- Holds a robot's battery pack, 130 wide, 260 long, 135 mm high and 7.6 kg, its edges rounded to a 4 mm radius. The pack slides in and out from behind.
- Datum: the chassis plate's top, under the pack's centre. Tapped M4 holes lie at ±40 across and ±100 along.
- The pack leaves through an opening 1 to 142 mm above the plate.
- A foam pad, 2 mm thick when squeezed, lies ahead of the pack. A flat strap, 180 × 24 × 3, crosses its rear face 25 mm above the plate, with M4 screws at ±82.
- Loads: 75 N of weight, 16 N fore and aft in braking, jolts from door sills.
- Room: 72 mm to the right and 75 to the left as far back as 109 mm behind the centre, 94 mm on both sides beyond; 138 mm forward; 160 mm up.
- Dry, indoors. 200 a year.

The pack has to slide freely yet not jump at a sill, so I guide it on all sides but the rear. One blank of 3 mm 5052, laser cut and bent, does this without tooling.

The side walls stand 40 mm high and leave 1 mm each side of the pack. The front wall rises past the pack and folds back over it as a lip, 1 mm above and overlapping by about 21 mm, so the front end can't lift. At the rear, two ears turn outwards, flush with the pack's end. They hold pressed-in nuts for the strap, which pushes the pack against the foam and takes up its length tolerance.

The floor puts the pack's underside 3 mm above the plate, inside the opening. Its four screws are countersunk: the heads go 2.5 mm deep, so the pack slides over them. Outside, the walls reach 69 mm from the centre, within the 72 mm allowed.

CAD program (FreeCAD, mm):

```python
"""Battery cradle. The pack slides in from behind, between the sides and under the lip.

x runs to the right as seen from the front, y to the rear. The plate's top is at z = 32, the pack's centre at x = 0, y = 52.
"""

import math

import FreeCAD as App
import Part
from FreeCAD import Vector

CLEAR = {3: 3.4, 4: 4.5, 5: 5.5, 6: 6.6, 8: 9}  # clearance holes, ISO 273 medium
SUNK_HEAD = 9  # ISO 10642 M4
CLINCH_HOLE = {3: 4.2, 4: 5.4, 6: 8.7}
TRAY_T = 4
TRAY_Z = 28
FLOOR_Z = TRAY_Z + TRAY_T
BATTERY, BATTERY_Y, BATTERY_ROOM, BATTERY_PAD = (130, 260, 135), 52, 1, 2
CRADLE_T, CRADLE_SIDE, CRADLE_LIP, CRADLE_SCREW, STRAP, STRAP_Z, STRAP_SCREW_X = 3, 40, 25, (40, 100), (180, 24, 3), 57, 82
BATTERY_Z, BATTERY_FRONT, BATTERY_BACK = FLOOR_Z + CRADLE_T, BATTERY_Y - BATTERY[1] / 2, BATTERY_Y + BATTERY[1] / 2
SIDES = (-1, 1)


def four(x, y, centre=(0, 0)):
    return [(centre[0] + i * x, centre[1] + j * y) for i in SIDES for j in SIDES]


def pair(pitch, centre=(0, 0)):
    return [(centre[0] + side * pitch / 2, centre[1]) for side in SIDES]


def outline(corners):
    """A polygon of points, each with the radius that rounds that corner, or 0."""
    rounded = []
    for i, (p, radius) in enumerate(corners):
        if radius:
            a = (corners[i - 1][0] - p).normalize()
            b = (corners[(i + 1) % len(corners)][0] - p).normalize()
            half = a.getAngle(b) / 2
            middle = p + (a + b).normalize() * (radius / math.sin(half) - radius)
            rounded.append((p + a * (radius / math.tan(half)), middle, p + b * (radius / math.tan(half))))
        else:
            rounded.append((p,))
    edges = []
    for here, following in zip(rounded, rounded[1:] + rounded[:1]):
        if len(here) == 3:
            edges.append(Part.Arc(*here).toShape())
        edges.append(Part.LineSegment(here[-1], following[0]).toShape())
    return Part.Face(Part.Wire(edges))


def folded(path, thickness, along, radius=None):
    """A sheet whose middle follows the path, with that inside radius at each bend, extruded along a vector."""
    radius, points = radius or thickness, [Vector(*p) for p in path]
    normal = Vector(along).normalize()
    ways = [(b - a).normalize() for a, b in zip(points, points[1:])]
    faces = {-1: [], 1: []}
    for point, before, after in zip(points, [ways[0], *ways], [*ways, ways[-1]]):
        turn = before.cross(after).dot(normal)
        for side in SIDES:
            p = point + normal.cross(before + after) * (side * thickness / 2 / (1 + before.dot(after)))
            faces[side].append((p, radius + thickness * (turn * side < 0) if abs(turn) > 0.01 else 0))
    return outline(faces[-1] + faces[1][::-1]).extrude(along)


CRADLE_SCREWS = four(*CRADLE_SCREW, (0, BATTERY_Y))
CRADLE_FRONT = BATTERY_FRONT - BATTERY_PAD

t, floor = CRADLE_T, FLOOR_Z + CRADLE_T / 2
wall, front, lip = BATTERY[0] / 2 + BATTERY_ROOM + t / 2, CRADLE_FRONT - t / 2, BATTERY_Z + BATTERY[2] + BATTERY_ROOM + t / 2
top, back, ear = FLOOR_Z + CRADLE_SIDE, BATTERY_BACK - 3 * t, BATTERY_BACK - t / 2

trough = folded(
    [(-wall, back, top), (-wall, back, floor), (wall, back, floor), (wall, back, top)],
    t,
    Vector(0, BATTERY_FRONT + 3 * t - back, 0),
)
x = 3 * t - wall
stop = folded(
    [(x, front + CRADLE_LIP, lip), (x, front, lip), (x, front, floor), (x, BATTERY_Y, floor)],
    t,
    Vector(2 * (wall - 3 * t), 0, 0),
)
ears = [
    folded(
        [(side * wall, back, top), (side * wall, ear, top), (side * STRAP[0] / 2, ear, top)],
        t,
        Vector(0, 0, 2 * (STRAP_Z - top)),
    )
    for side in SIDES
]
part = trough.multiFuse([stop, *ears]).removeSplitter()

for x, z in pair(2 * STRAP_SCREW_X, (0, STRAP_Z)):
    part = part.cut(Part.makeCylinder(CLINCH_HOLE[4] / 2, t, Vector(x, BATTERY_BACK, z), Vector(0, -1, 0)))

sink = (SUNK_HEAD - CLEAR[4]) / 2
for x, y in CRADLE_SCREWS:
    part = part.cut(Part.makeCylinder(CLEAR[4] / 2, t, Vector(x, y, FLOOR_Z)))
    part = part.cut(Part.makeCone(CLEAR[4] / 2, SUNK_HEAD / 2, sink, Vector(x, y, BATTERY_Z - sink)))

result = part
Part.show(result)
```
